- Straight track, 800 mm long, from which a 22 kg robot hangs; dry room; 240 a year.
- Datum: one end, the mid-plane, the top.
- Load rollers run 70 mm down, 11 to 21 mm each side of the mid-plane, with 54 N each. Beside them, hooks reach in to 14 mm.
- Side tyres, 6 mm wide, press on faces 22 mm each side, 41.5 and 74.5 mm down. They pass on up to 111 N m a bogie.
- Front: toothed strip 25 high, centred 25 down, its back 19.5 from the mid-plane; M3 screws 17 down. Back: conductor housing, M3 screws 20.5 down. Both at 220 and 520 along.
- Top: M6 nuts 13.4 x 5, anywhere along.
- Underside, 9 each side: joint bars 10 x 4 from the ends; in front, at mid-length, a tag 25 x 7.5 x 6, fully sunk.
- Both ends: 4 mm dowels, protruding 8, at 18 each side and 75 down.

Apart from a few holes, everything runs the full length, so the section does the work. It is extruded in 6063, sawn and drilled in a jig.

The head is a hollow box with 3 mm walls, which take the M3 threads. Its front is set back to 19.5 mm to seat the toothed strip. A 6 mm web leaves 8 mm to the load rollers on each side.

The flange is 10 mm thick because the grooves underneath are 6.5 mm deep, enough to sink the 6 mm tag; 3.5 mm of roof remains. Lips 2 mm thick hold the joint bars. The top slot has 3 mm lips and a 6.4 mm mouth, so nuts can sit anywhere along it.

The dowel holes are 4.1 mm and 9 mm deep, so the dowels slip in when the rail is joined overhead. The grooves have no wider pockets to load them through. Nothing needs any: the joint bars slide in from the ends, and the 7.5 mm wide tag passes the 8 mm mouth. One pocket in each groove would cost two more drillings on each rail.

CAD program (OpenSCAD, mm):

```openscad
// Rail.

$fn = 96;
eps = 0.01;

RAIL_W = 44;
RAIL_H = 80;
RAIL_L = 800;
RAIL_HEAD = 45;
RAIL_WEB = 6;
RAIL_FLANGE = 10;
RAIL_WALL = 3;
// T-slot for M6 nuts
SLOT_W = 6.4;
SLOT_ROOM = 14;
SLOT_LIP = 3;
SLOT_DEPTH = 9;
RACK_Z = -25;
RACK_H = 25;
RACK_SEAT = 19.5;
RACK_SCREW_Z = -17;
RACK_SCREW_X = [220, 520];
GROOVE_Y = 9;
GROOVE_W = 8;
// the grooves are T-slots inside
GROOVE_ROOM = 11;
GROOVE_LIP = 2;
GROOVE_DEPTH = 6.5;
CONDUCTOR_Z = -20.5;
DOWEL_L = 16;
RAIL_DOWELS = [for (s = [-1, 1]) [s * 18, RAIL_FLANGE / 2 - RAIL_H]];
DOWEL_SLIP_D = 4.1; // slips over dowels that are held in the next piece of track

function xy(p) = [p[0], p[1]];
function toward(a, b, d) = a + (b - a) * d / norm(b - a);

// The corners of a closed outline; a third number chamfers that corner.
function chamfered(points) = let (n = len(points)) [
    for (i = [0 : n - 1])
        let (here = points[i])
        if (len(here) == 2) here
        else each [
            for (k = [n - 1, 1])
                toward(xy(here), xy(points[(i + k) % n]), here[2])
        ]
];

// A hole down from the origin.
module drilled(d, depth) {
    translate([0, 0, -depth]) cylinder(d = d, h = depth + eps);
}

// A T-slot that opens upwards at the origin.
module t_slot(w, room, lip, depth) {
    translate([-w / 2, -lip - eps]) square([w, lip + 2 * eps]);
    translate([-room / 2, -depth]) square([room, depth - lip]);
}

module rail_outline() {
    half = RAIL_W / 2;
    web = RAIL_WEB / 2;
    ledge = RAIL_FLANGE - RAIL_H;
    side = [
        [half, 0, 1],
        [half, -RAIL_HEAD, 0.6],
        [web, -RAIL_HEAD - 2, 1.5],
        [web, ledge, 1.5],
        [half, ledge, 0.6],
        [half, -RAIL_H, 0.6]
    ];
    other_side = [for (i = [len(side) - 1 : -1 : 0]) [-side[i][0], side[i][1], side[i][2]]];
    polygon(chamfered(concat(side, other_side)));
}

module rail_hollow() {
    back = RAIL_W / 2 - RAIL_WALL;
    front = RAIL_WALL - RACK_SEAT;
    neck = SLOT_ROOM / 2 + RAIL_WALL;
    floor_z = RAIL_WALL - RAIL_HEAD;
    polygon(chamfered([
        [back, -RAIL_WALL, 1],
        [back, floor_z, 1],
        [0, floor_z - 2],
        [front, floor_z, 1],
        [front, -RAIL_WALL, 1],
        [-neck, -RAIL_WALL, 1],
        [-neck, -SLOT_DEPTH - RAIL_WALL, 1],
        [neck, -SLOT_DEPTH - RAIL_WALL, 1],
        [neck, -RAIL_WALL, 1]
    ]));
}

// The extrusion, as (y, z): rack seat in front, a T-slot above, and two below for the joint bars.
module rail_section() {
    seat_h = RACK_H + 2 * 0.3;
    difference() {
        rail_outline();
        rail_hollow();
        t_slot(SLOT_W, SLOT_ROOM, SLOT_LIP, SLOT_DEPTH);
        for (s = [-1, 1])
            translate([s * GROOVE_Y, -RAIL_H]) mirror([0, 1])
                t_slot(GROOVE_W, GROOVE_ROOM, GROOVE_LIP, GROOVE_DEPTH);
        translate([-RAIL_W / 2 - eps, RACK_Z - seat_h / 2])
            square([RAIL_W / 2 - RACK_SEAT + eps, seat_h]);
    }
}

module rail_holes() {
    for (x = RACK_SCREW_X) {
        translate([x, -RACK_SEAT, RACK_SCREW_Z]) rotate([90, 0, 0])
            drilled(3, RAIL_WALL + 0.5);
        translate([x, RAIL_W / 2, CONDUCTOR_Z]) rotate([-90, 0, 0])
            drilled(3, RAIL_WALL + 0.5);
    }
    for (p = RAIL_DOWELS) {
        translate([0, p[0], p[1]]) rotate([0, -90, 0])
            drilled(DOWEL_SLIP_D, DOWEL_L / 2 + 1);
        translate([RAIL_L, p[0], p[1]]) rotate([0, 90, 0])
            drilled(DOWEL_SLIP_D, DOWEL_L / 2 + 1);
    }
}

difference() {
    rotate([90, 0, 90]) linear_extrude(RAIL_L) rail_section();
    rail_holes();
}
```
